The upper arm leaves the shoulder joint at a right angle, and this part makes the corner.

Datum: centre of the joint's output face, z away from the joint.
- A clamp joins the two. It needs a rim 140 mm across and 5 thick, a 15° flank to a 133 mm neck, and the neck free up to z = 11.5.
- The output has a pilot 112 mm across, 3 high, and two 6 mm dowels at y = ±61.25, standing 6 mm out.
- The arm's aluminium tube runs along x at z = 91 and starts at x = 82. Its seat is 115 mm across and 36 long, its bore 108. It need never come out.

The joint twists the part with up to 634 N m about z. Wires pass from the joint's centre into the tube, and a hand must get at them. A cover will be made to suit your opening. 20 a year.

Milling a hollow corner from solid would waste most of the block, and a die would never pay at 20 a year. Sand casting in A356 round one core gives a smooth bend, 146 mm across with 6 mm walls. Rim, socket and cover face are then machined.

The opening sits on the outside of the bend, where a hand comes straight at the wires. A flat face at 45° has a window of 164 × 94 mm, in metal 8 mm thick, and two M3 threads for the cover.

The nose narrows to a socket 128 mm across. The tube is bonded in: a 115.1 mm bore leaves 0.05 mm of glue all round, and a shoulder stops it. The socket's wall sees 634 N m as about 9 MPa; the window's surroundings are to be proved by a load test.

The dowel holes are 6.1 mm, so that the bend comes off easily. Friction in the clamped rim carries the torque.

The part in FreeCAD (millimetres):

```python
"""Shoulder bend."""

import FreeCAD as App
import Part
from FreeCAD import Vector
from math import radians, sqrt, tan

DOWEL_PLAY = 0.1  # in the piece that comes off its dowels
BOND = 0.1  # play of bonded seats
LEAD_IN = 0.5
DRILL_POINT = 118
X, Y, Z = Vector(1, 0, 0), Vector(0, 1, 0), Vector(0, 0, 1)
BOTH = (1, -1)


class Rim:
    def __init__(self, d, neck, tip, band, pilot, dowel):
        self.d = d
        self.neck = neck
        self.tip = tip
        self.band = band
        self.pilot = pilot
        self.dowel = dowel


class Link:
    def __init__(self, rim, tube, tube_wall, sweep, girth, rise, socket, nose, lid, wall, lap):
        self.rim = rim
        self.tube = tube
        self.tube_wall = tube_wall
        self.sweep = sweep
        self.girth = girth
        self.rise = rise
        self.socket = socket
        self.nose = nose
        self.lid = lid
        self.wall = wall
        self.lap = lap


FLANK = 15
LARGE_RIM = Rim(d=140, neck=133, tip=5, band=22, pilot=112, dowel=6)
PILOT_DEPTH = 5
DOWEL_LENGTH = 12
BAND_PLAY = 0.5
UPPER_ARM = Link(rim=LARGE_RIM, tube=116, tube_wall=4,
                 sweep=78, girth=146, rise=91, socket=128, nose=118, lid=116, wall=6, lap=36)
LID_WALL = 8
LID_LAND = 15
LID_LEDGE = 6
SKIM = 1  # turned off the drawn tubes' diameters, where they are bonded


def turn(outline, position=Vector(0, 0, 0), along=Z):
    """Revolves an outline of (diameter, length along the axis)."""
    across = Vector(-1, 0, 0) if abs(along.z) > 0.5 else Z
    points = [position + across * (d / 2) + along * z for d, z in outline]
    return Part.Face(Part.makePolygon(points + points[:1])).revolve(position, along, 360)


def rim_outline(rim):
    """From the mating face over the V-rim to the end of its neck."""
    flank = round((rim.d - rim.neck) / 2 * tan(radians(FLANK)), 3)
    return [(rim.d - 2 * LEAD_IN, 0), (rim.d, LEAD_IN), (rim.d, rim.tip), (rim.neck, rim.tip + flank), (rim.neck, neck_length(rim))]


def neck_length(rim):
    return rim.band / 2 + BAND_PLAY


def pilot_outline(rim):
    return [(rim.pilot + 2 * LEAD_IN, 0), (rim.pilot, LEAD_IN), (rim.pilot, PILOT_DEPTH)]


def dowel_holes(rim):
    """The dowels only clock a link; its torque passes by the friction of the clamped rims."""
    d, depth = rim.dowel + DOWEL_PLAY, DOWEL_LENGTH / 2 + 1
    drill, drill_depth = d - 0.2, depth + 0.5
    outline = [(0, 0), (d, 0), (d, depth), (drill, depth), (drill, drill_depth),
               (0, drill_depth + drill / 2 / tan(radians(DRILL_POINT / 2)))]
    return [turn(outline, Y * (side * (rim.pilot + rim.neck) / 4)) for side in BOTH]


def bend_start(link):
    return neck_length(link.rim)


def lid_plane(link, offset=0):
    """The slanted face under the bend's cover; its x runs across the bend."""
    out = Vector(-1, 0, 1).normalize()
    origin = Vector(link.sweep, 0, bend_start(link)) + out * (link.lid + offset)
    return App.Placement(origin, App.Rotation(Y, Vector(-1, 0, -1), out, "ZXY"))


def above_lid(link, offset=0):
    block = Part.makeBox(300, 300, 100, Vector(-150, -150, 0))
    return block.transformed(lid_plane(link, offset).toMatrix())


def lid_size(link):
    """Half the width and half the length of that face."""
    r = link.girth / 2
    return round(sqrt(r ** 2 - (link.lid - link.sweep) ** 2)), round(sqrt((link.sweep + r) ** 2 - link.lid ** 2))


def lid_window(link):
    wide, long = lid_size(link)
    r = wide - LID_LAND
    s = long - LID_LAND - r
    outline = [
        Part.LineSegment(Vector(r, -s, 0), Vector(r, s, 0)),
        Part.Arc(Vector(r, s, 0), Vector(0, s + r, 0), Vector(-r, s, 0)),
        Part.LineSegment(Vector(-r, s, 0), Vector(-r, -s, 0)),
        Part.Arc(Vector(-r, -s, 0), Vector(0, -s - r, 0), Vector(r, -s, 0)),
    ]
    window = Part.Face(Part.Wire([piece.toShape() for piece in outline]))
    return window.extrude(Vector(0, 0, -LID_WALL - 1)).transformed(lid_plane(link).toMatrix())


def lid_holes(link):
    plane = lid_plane(link)
    inward = plane.Rotation.multVec(Vector(0, 0, -1))
    across = lid_size(link)[0] - LID_LAND + LID_LEDGE
    return [Part.makeCylinder(3 / 2, LID_WALL + 2, plane.multVec(Vector(side * across, 0, 0)), inward) for side in BOTH]


def quarter_bend(link, wall=0):
    start = bend_start(link)
    end = Part.Wire(Part.makeCircle(link.girth / 2 - wall, Vector(link.sweep, 0, start + link.sweep), X))
    return Part.Face(end).revolve(Vector(link.sweep, 0, start), Vector(0, -1, 0), 90)


def bend_skin(link):
    """A quarter bend whose nose narrows to the tube's socket."""
    wide = Part.makeCircle(link.girth / 2, Vector(link.sweep, 0, bend_start(link) + link.sweep), X)
    narrow = Part.makeCircle(link.socket / 2, Vector(link.nose, 0, link.rise), X)
    nose = Part.makeLoft([Part.Wire(wide), Part.Wire(narrow)], True)
    return quarter_bend(link).fuse(nose)


def bend_room(link):
    """The cored hollow, open to the rim, the socket and the cover"""
    rim, start, bore = link.rim, bend_start(link), link.tube - 2 * link.tube_wall - 2
    stop = link.nose - link.lap - link.wall
    room = quarter_bend(link, link.wall).cut(above_lid(link, -LID_WALL))
    room = room.common(Part.makeBox(stop + 100, 200, 200, Vector(-100, -100, start + link.wall)))
    to_rim = Part.makeCylinder((rim.pilot - 4) / 2, start + link.wall + 1)
    to_socket = Part.makeCylinder(bore / 2, link.nose - stop + 1, Vector(stop - 1, 0, link.rise), X)
    return room.multiFuse([to_rim, to_socket, lid_window(link)]).removeSplitter()


def socket_outline(link):
    bore = link.tube - SKIM + BOND
    return [(bore + 2, link.nose), (bore, link.nose - 1), (bore, link.nose - link.lap)]


link = UPPER_ARM

rim = link.rim
bend = bend_skin(link).cut(above_lid(link))
bend = bend.fuse(turn([(0, 0), *rim_outline(rim), (0, bend_start(link))])).removeSplitter()
bend = bend.cut(bend_room(link))
bend = bend.cut(turn([(0, 0), *pilot_outline(rim), (0, PILOT_DEPTH)]))
bend = bend.cut(turn([(0, link.nose), *socket_outline(link), (0, link.nose - link.lap)], Vector(0, 0, link.rise), X))
for hole in dowel_holes(rim) + lid_holes(link):
    bend = bend.cut(hole)

result = bend.removeSplitter()
Part.show(result)
```
